This outer link of an assembly arm turns on an upright Ø35 shaft, x = 0, and carries a screw slide toward -x. The shaft drives through two keys, 10 x 8 x 32, centred at z 39 and -53. A spacer bears on the link at z 72, a switch cam at -75; the cam has two Ø4 pins on a radius of 22, at 70.5° and 190.5°. The inner link's fork leaves z -85 to 85. The slide bolts to a face at x -168, 48 mm wide: four M5 on 25 x 100 about z -7, and two Ø5 pins at y ±12.5, z -7. The tool, 250 mm out, is pushed up with 157 N. Travel is 0 to 135°. Two Ø20 buffers in the fork, on a radius of 38 at z 71, must meet a 16 mm thick stop on the link's centreline; a blow reaches about 4 kN. Keep it light. We need 12 a year.

This link is swung all day, so low mass comes first, and stiffness in height second. A356-T6, sand cast, gives a hollow-sided beam without milling most of a block away.

Between hub and tip it is an I-beam, 130 mm deep and 44 wide, with 10 mm flanges and an 8 mm web. The push gives 157 × 250 = 39 N m, under 1 MPa, so strength does not size it. The depth backs the slide's 100 mm bolt pattern directly. Open sides also let the casting part on its middle plane.

The hub runs from z -75 to 72, long enough for both keys in line. Flats on it give a square start for four M6 set screws, which press on the keys and keep them from shifting. The tip is a solid pad, 20 mm thick, for threads and pins. A 16 mm fin rises beside the hub to z 82 and spans a radius of 26 to 49 mm, so it covers the buffers' width.

The part in FreeCAD (millimetres):

```python
"""Second link."""

import math
import FreeCAD as App
import Part
from FreeCAD import Vector

ELBOW_RANGE = 135
TRIP = 1
DRAFT, WALL, BLEND = 1.5, 8, 4
LEAD_IN = 0.5
REAMING = 0.2
PITCH = {3: 0.5, 4: 0.7, 5: 0.8, 6: 1, 8: 1.25, 10: 1.5, 12: 1.75}
DOWEL_FIT = 0.02
TIP_TAP = (5, 12)
CAM_PIN_SEAT = (4 - DOWEL_FIT, 7)
TIP_DOWEL_SEAT = (5 - DOWEL_FIT, 9)  # this link's pins take all of the fit
FLANGE_T = 10
LINK2_LOW, LINK2_TOP, LINK2_HUB_D, LINK2_W, LINK2_WEB = -72, 58, 56, 44, 8
LINK2_MID = (LINK2_LOW + LINK2_TOP) / 2
LINK2_FACET, LINK2_TIP, LINK2_TIP_T = 60, -168, 20
FIN_T, FIN_END, FIN_TOP = 16, -49, 82  # the fin that meets the two buffers in the fork


class ELBOW:
    """The sizes of the elbow's drive."""

    shaft_d = 35
    spacer_d = 45  # wide enough for the keys to pass the lip of its seal
    hub_top = 72
    hub_low = -75
    key = (10, 8, 32, 5.2)  # width, height, length, depth in the shaft
    key_z = (LINK2_MID + 46, LINK2_MID - 46)
    key_angle = 180 + LINK2_FACET
    cam_pin_r = 22
    travel = (0, ELBOW_RANGE)
    switch_angles = (198, 162)  # limit switch and home switch
    cam_lobe = (switch_angles[0] - travel[1] - TRIP, switch_angles[0] - travel[0] + TRIP)  # it covers the limit switch over the whole travel
    keyway_r = shaft_d / 2 - key[3] + key[1] + 0.3


KEY_LEAD_IN = 1
ELBOW_SET_PAIR = 20
CAM_PIN_ANGLE = 60
CARRIER_W = 48
TIP_Y = 12.5
TIP_SCREWS = [(y, LINK2_MID + z) for z in (-50, 50) for y in (-TIP_Y, TIP_Y)]
TIP_DOWELS = [(y, LINK2_MID) for y in (-TIP_Y, TIP_Y)]
LEAN = math.tan(math.radians(DRAFT))


def outline(points, plane=lambda u, v: Vector(u, 0, v), nose=None):
    """A closed wire through (u, v) points; a third number rounds that corner. With a nose, an arc through it closes the wire."""
    corners = [plane(*p[:2]) for p in points]
    stops = []
    for i, corner in enumerate(corners):
        if len(points[i]) < 3 or not points[i][2]:
            stops.append([corner])
            continue
        radius = points[i][2]
        a = (corners[i - 1] - corner).normalize()
        b = (corners[(i + 1) % len(corners)] - corner).normalize()
        half = a.getAngle(b) / 2
        reach = radius / math.tan(half)
        middle = corner + (a + b).normalize() * (radius / math.sin(half) - radius)
        stops.append([corner + a * reach, middle, corner + b * reach])
    edges = []
    for i, stop in enumerate(stops):
        if len(stop) == 3:
            edges.append(Part.Arc(*stop).toShape())
        start, end = stop[-1], stops[(i + 1) % len(stops)][0]
        if nose and i == len(stops) - 1:
            edges.append(Part.Arc(start, plane(*nose), end).toShape())
        else:
            edges.append(Part.LineSegment(start, end).toShape())
    return Part.Wire(edges)


def inset(points, d):
    """The points of a clockwise outline, moved in by d."""
    moved = []
    for i, p in enumerate(points):
        before, after = points[i - 1], points[(i + 1) % len(points)]
        a = Vector(p[0] - before[0], p[1] - before[1], 0).normalize()
        b = Vector(after[0] - p[0], after[1] - p[1], 0).normalize()
        m, n = Vector(a.y, -a.x, 0), Vector(b.y, -b.x, 0)
        shift = (m + n) * (d / (1 + m.dot(n)))
        hollow = a.cross(b).z > 0
        moved.append((p[0] + shift.x, p[1] + shift.y, *[r + d if hollow else r - d for r in p[2:]]))
    return moved


def turned(points):
    """A solid of revolution round z, from its half section."""
    return Part.Face(outline(points)).revolve(Vector(0, 0, 0), Vector(0, 0, 1), 360)


def i_section(x, width, low, top, web):
    """An I-beam's section across x, its flanges drafted from the middle plane."""
    w, t, thin = width / 2, web / 2, LEAN * width / 4
    upper = [(0, top + thin), (w, top - thin), (w, top - FLANGE_T + thin), (t, top - FLANGE_T - thin + LEAN * t, WALL)]
    lower = [(t, low + FLANGE_T + thin - LEAN * t, WALL), (w, low + FLANGE_T - thin), (w, low + thin), (0, low - thin)]
    half = upper + lower
    whole = half + [(-p[0], *p[1:]) for p in half[::-1] if p[0]]
    return Part.Face(outline(whole, lambda u, v: Vector(x, u, v)))


def facing(at, way):
    """A place on a face, with z pointing out of it."""
    return App.Placement(at, App.Rotation(Vector(0, 0, 1), way))


def polar(radius, angle, z=0.0):
    return Vector(radius * math.cos(math.radians(angle)), radius * math.sin(math.radians(angle)), z)


def radial(radius, angle, z):
    return facing(polar(radius, angle, z), polar(1, angle))


def drilled_depth(d, depth):
    """How deep the tap drill goes under a thread of that depth."""
    return depth + 2 * PITCH[d]


def tapped(d, depth):
    """A blind tapped hole under z = 0: the thread, the rest of the drilled hole, and the drill's point."""
    core, deep = (d - PITCH[d]) / 2, drilled_depth(d, depth)
    return turned([(0, 0), (d / 2, 0), (d / 2, -depth), (core, -depth), (core, -deep), (0, -deep - 0.36 * core)])


def reamed(d, depth):
    """A blind reamed hole under z = 0, drilled a little deeper."""
    core = (round(d) - REAMING) / 2
    return turned([(0, 0), (d / 2, 0), (d / 2, -depth), (core, -depth), (core, -depth - 1), (0, -depth - 1 - 0.36 * core)])


def plain(d, depth, above=0.0):
    """A round hole under z = 0, which may start above it."""
    return Part.makeCylinder(d / 2, depth + above, Vector(0, 0, -depth))


def holes(hole, places):
    return [hole.transformed(place.toMatrix()) for place in places]


def hub_cuts(j):
    """The keyway, whose countersunk mouth gathers the keys' round ends, the bore's lead-in, and the seats of the cam's pins."""
    keyway = Part.makeBox(j.keyway_r, j.key[0], j.hub_top - j.hub_low, Vector(0, -j.key[0] / 2, j.hub_low))
    keyway = keyway.rotated(Vector(0, 0, 0), Vector(0, 0, 1), j.key_angle)
    mouth_r = j.key[0] / 2 + KEY_LEAD_IN
    mouth = Part.makeCone(0, mouth_r, mouth_r, polar(j.shaft_d / 2 - 1, j.key_angle, j.hub_top - mouth_r))
    lead_in = Part.makeCone(j.shaft_d / 2 - 1, j.shaft_d / 2 + LEAD_IN, LEAD_IN + 1, Vector(0, 0, j.hub_top - LEAD_IN - 1))
    return [keyway, mouth, lead_in, *holes(reamed(*CAM_PIN_SEAT), cam_pin_places(j))]


def cam_pin_places(j):
    middle = sum(j.cam_lobe) / 2
    return [facing(polar(j.cam_pin_r, middle + side * CAM_PIN_ANGLE, j.hub_low), Vector(0, 0, -1)) for side in (-1, 1)]


ELBOW_SET_PLACES = [radial(LINK2_HUB_D / 2, ELBOW.key_angle, z + k * ELBOW_SET_PAIR / 2) for z in ELBOW.key_z for k in (1, -1)]


def second_link_plan(width, z):
    """The second link from above, between its flanges (the web's width) or through one: hub with two flats, beam, tip pad."""
    r, w, pad, back = LINK2_HUB_D / 2, width / 2, CARRIER_W / 2, LINK2_TIP + LINK2_TIP_T
    touch, along = polar(r, -ELBOW.key_angle), polar(1, 90 - ELBOW.key_angle)
    heel = back + 1 + LEAN * (pad - w)
    if width > LINK2_WEB:
        root = touch + along * ((w - touch.y) / along.y)
        beam = [(root.x, w), (heel, w)]
    else:
        flat = touch + along * 14
        beam = [(flat.x, flat.y, WALL), (-r - 16, w, WALL), (heel, w, WALL)]
    side = [(touch.x, touch.y), *beam, (back, pad), (LINK2_TIP, pad)]
    points = side + [(p[0], -p[1], *p[2:]) for p in side[::-1]]
    return Part.Face(outline(points, lambda u, v: Vector(u, v, z), nose=(r, 0)))


def second_link_skin():
    j, r = ELBOW, LINK2_HUB_D / 2
    beam = i_section(LINK2_TIP, 2 * r + 2, LINK2_LOW, LINK2_TOP, LINK2_WEB).extrude(Vector(r - LINK2_TIP + 1, 0, 0))
    beam = beam.common(second_link_plan(LINK2_W, LINK2_LOW - 2).extrude(Vector(0, 0, LINK2_TOP - LINK2_LOW + 4)))
    web = second_link_plan(LINK2_WEB, LINK2_LOW + 2).extrude(Vector(0, 0, LINK2_TOP - LINK2_LOW - 4))
    hub = turned([(0, j.hub_low), (r - 1, j.hub_low, 1.5), (r - 1, LINK2_TOP + 6, WALL), (r - 5, j.hub_top), (0, j.hub_top)])
    root, inner = LINK2_TOP - 3, -j.spacer_d / 2 - 3
    fin = [(FIN_END - 10, root), (FIN_END, LINK2_TOP + 8, WALL), (FIN_END, FIN_TOP, BLEND), (inner, FIN_TOP, 2), (inner, j.hub_top - 3), (inner + 5, j.hub_top - 3), (inner + 5, root)]
    link = beam.fuse(web).removeSplitter().fuse(hub).removeSplitter()
    halves = []
    for y in (-FIN_T / 2, FIN_T / 2):
        side = outline(inset(fin, LEAN * FIN_T / 2), lambda u, v: Vector(u, y, v))
        halves.append(Part.makeLoft([outline(fin), side], True, True))
    return link.fuse(halves).removeSplitter()


j = ELBOW
bore = Part.makeCylinder(j.shaft_d / 2, j.hub_top - j.hub_low, Vector(0, 0, j.hub_low))
link = second_link_skin().cut(bore)
link = link.cut([*hub_cuts(j), *holes(plain(6, 10, 1), ELBOW_SET_PLACES)])
link = link.cut(holes(tapped(*TIP_TAP), [facing(Vector(LINK2_TIP, y, z), Vector(-1, 0, 0)) for y, z in TIP_SCREWS]))  # 25 x 100 pattern
link = link.cut(holes(reamed(*TIP_DOWEL_SEAT), [facing(Vector(LINK2_TIP, y, z), Vector(-1, 0, 0)) for y, z in TIP_DOWELS]))

result = link.removeSplitter()
Part.show(result)
```
